- Holds the front idler of a rubber track and passes the track's tension to a sliding bar. Datum: the idler's axis.
- Idler: 130 mm diameter, 80 mm over its flanges. Its fixed axle is 85.4 mm long and needs 0.6 mm of play before it is clamped.
- At each end a bush enters from outside, with a 14 mm spigot 10 mm long and a 26 mm flange. It must reach into the axle and carry the load in shear.
- Bar: 35 mm square, running backwards, its centre 23 mm below the axis.
- The bar's guide tube begins 115 mm behind the axis, and the idler can move 30 mm toward it.
- Load: in reverse at peak torque both runs pull with 1,470 N, the upper one straight backwards and the lower one 38° downwards, together 2.6 kN backwards and 0.9 kN down. Turns add side knocks.
- Mud and stones. 80 a year.

The wheel needs a cheek on each side and a wall behind it for the bar, so one strip bent into a U does the job with two bends and no weld of its own.

**Room.** The cheeks stand 86 mm apart: the axle plus its play, and 3 mm beside each flange. The rear wall must fit between the idler's rim at 65 mm and the guide tube, which comes to 85 mm at full travel. It lies from 72 to 78 mm, with 7 mm free on each side.

**Strength.** Each cheek pushes back with 1,310 N about 28.5 mm outside the bar's edge, which bends the wall with 37 N m. At 58 mm high and 6 mm thick it has 348 mm³, so 107 MPa. Each cheek also bears 455 N down, 75 mm ahead of the wall's middle, while its push acts 18 mm above that middle. The two twist the wall opposite ways, and the 10.5 N m left over add 16 MPa of shear, so about 110 MPa in all. I take S355, which leaves a reserve for side knocks.

The 14.2 mm holes take the bushes; 6 mm of cheek leaves 4 mm of spigot in the axle. The noses have a 24 mm radius round the axle, and each cheek has an upright slot of 30 × 14 mm. The inside bends are 14 mm and clear the flanges.

The model, in build123d:

```python
"""Idler fork. Origin on the idler's axis."""

from math import acos, atan2, cos, hypot, radians, sin, tan
from build123d import *

PLAY = 0.2
RUN_TOP = 270
AXLE_SPIGOT = (14, 10)
IDLER_D = 130
IDLER_Y = -415
IDLER_Z = RUN_TOP - IDLER_D / 2
FORK_W, FORK_T, FORK_R, FORK_BACK, FORK_Z, FORK_NOSE = 98, 6, 14, -337, (158, 216), 24
FORK_SLOT = (32, 30, 14)  # behind the axle, high, wide


def belt_line(circles):
    """The straights of a taut loop round circles (u, v, radius), listed anticlockwise: start, end and outward angle of each."""
    runs = []
    for (u0, v0, r0), (u1, v1, r1) in zip(circles, circles[1:] + circles[:1]):
        out = atan2(v1 - v0, u1 - u0) - acos((r0 - r1) / hypot(u1 - u0, v1 - v0))
        runs.append(((u0 + r0 * cos(out), v0 + r0 * sin(out)), (u1 + r1 * cos(out), v1 + r1 * sin(out)), out))
    return runs


def hull(circles, plane=Plane.XY):
    """The outline round circles (u, v, radius), listed anticlockwise; a radius of 0 is a sharp corner."""
    runs = belt_line(circles)
    with BuildSketch(plane) as outline:
        with BuildLine():
            for (start, end, out), (following, _, _), (_, _, radius) in zip(runs, runs[1:] + runs[:1], circles[1:] + circles[:1]):
                Line(start, end)
                if radius:
                    TangentArc(end, following, tangent=(-sin(out), cos(out)))
        make_face()
    return outline.sketch


def folded(panels, t, r):
    """A bent sheet of thickness t and inside radius r. The panels are the flats of one face, drawn to their sharp corners; the metal
    lies on the side from which the first runs anticlockwise, and each of the others begins with the edge by which it hangs on an earlier one."""
    loops = [[Vector(p) for p in panel] for panel in panels]
    edges = lambda loop: zip(loop, loop[1:] + loop[:1])
    normal = lambda loop: sum((a.cross(b) for a, b in edges(loop)), Vector()).normalized()
    on_line = lambda p, a, way: (p - a).cross(way).length < 1e-4
    flats, bends = [Face(Wire.make_polygon(loop)) for loop in loops], []
    for k in range(1, len(loops)):
        p, q = loops[k][:2]
        j, way = next((j, (b - a).normalized()) for j in range(k) for a, b in edges(loops[j]) if on_line(a, p, (q - p).normalized()) and on_line(b, p, (q - p).normalized()))
        if (q - p).dot(way) > 0:
            loops[k].reverse()
        n0, n1 = normal(loops[j]), normal(loops[k])
        angle, convex = n0.get_angle(n1), n0.cross(n1).dot(way) > 0
        setback = (r if convex else r + t) * tan(radians(angle / 2))
        inward = {j: n0.cross(way), k: way.cross(n1)}
        for i, into in inward.items():
            strip = [p + way * along + into * deep for along, deep in ((-2000, -0.1), (2000, -0.1), (2000, setback), (-2000, setback))]
            flats[i] = flats[i].cut(Face(Wire.make_polygon(strip))).faces()[0]
        bends.append((p, way, n0, n1, angle, convex, {i: p + into * setback for i, into in inward.items()}))
    solids = [Solid.extrude(flat, normal(loop) * t) for flat, loop in zip(flats, loops)]
    for p, way, n0, n1, angle, convex, tangents in bends:
        spans = [[(Vector(v) - p).dot(way) for v in flats[i].vertices() if on_line(Vector(v), at, way)] for i, at in tangents.items()]
        start = next(iter(tangents.values()))
        a, b = start + way * max(map(min, spans)), start + way * min(map(max, spans))
        solids.append(Solid.revolve(Face(Wire.make_polygon([a, b, b + n0 * t, a + n0 * t])), angle, Axis(start + n0 * (-r if convex else r + t), n0.cross(n1))))
    return solids[0].fuse(*solids[1:], tol=1e-5).clean()


def folded_plan(points, z0, z1, t, r):
    """A sheet that is bent about z only, from its plan (x, y); the metal lies to the right of the plan's way."""
    return folded([[(*a, z1), (*a, z0), (*b, z0), (*b, z1)] for a, b in zip(points, points[1:])], t, r)


x, back, low, high = FORK_W / 2 - FORK_T, FORK_BACK - FORK_T - IDLER_Y, FORK_Z[0] - IDLER_Z, FORK_Z[1] - IDLER_Z
bend = back - FORK_R - FORK_T / 2
with BuildPart() as fork:
    add(folded_plan([(x, -FORK_NOSE - 1), (x, back), (-x, back), (-x, -FORK_NOSE - 1)], low - 1, FORK_NOSE + 1, FORK_T, FORK_R))
    with BuildSketch(Plane.YZ):
        add(hull([(0, 0, FORK_NOSE), (bend, low, 0), (bend, high, 0)]))
        Polygon((bend, low), (back + FORK_T + 1, low), (back + FORK_T + 1, high), (bend, high), align=None)
        Circle((AXLE_SPIGOT[0] + PLAY) / 2, mode=Mode.SUBTRACT)
        with Locations((FORK_SLOT[0], -6)):
            SlotOverall(*FORK_SLOT[1:], rotation=90, mode=Mode.SUBTRACT)
    extrude(amount=FORK_W, both=True, mode=Mode.INTERSECT)

result = fork.part
```
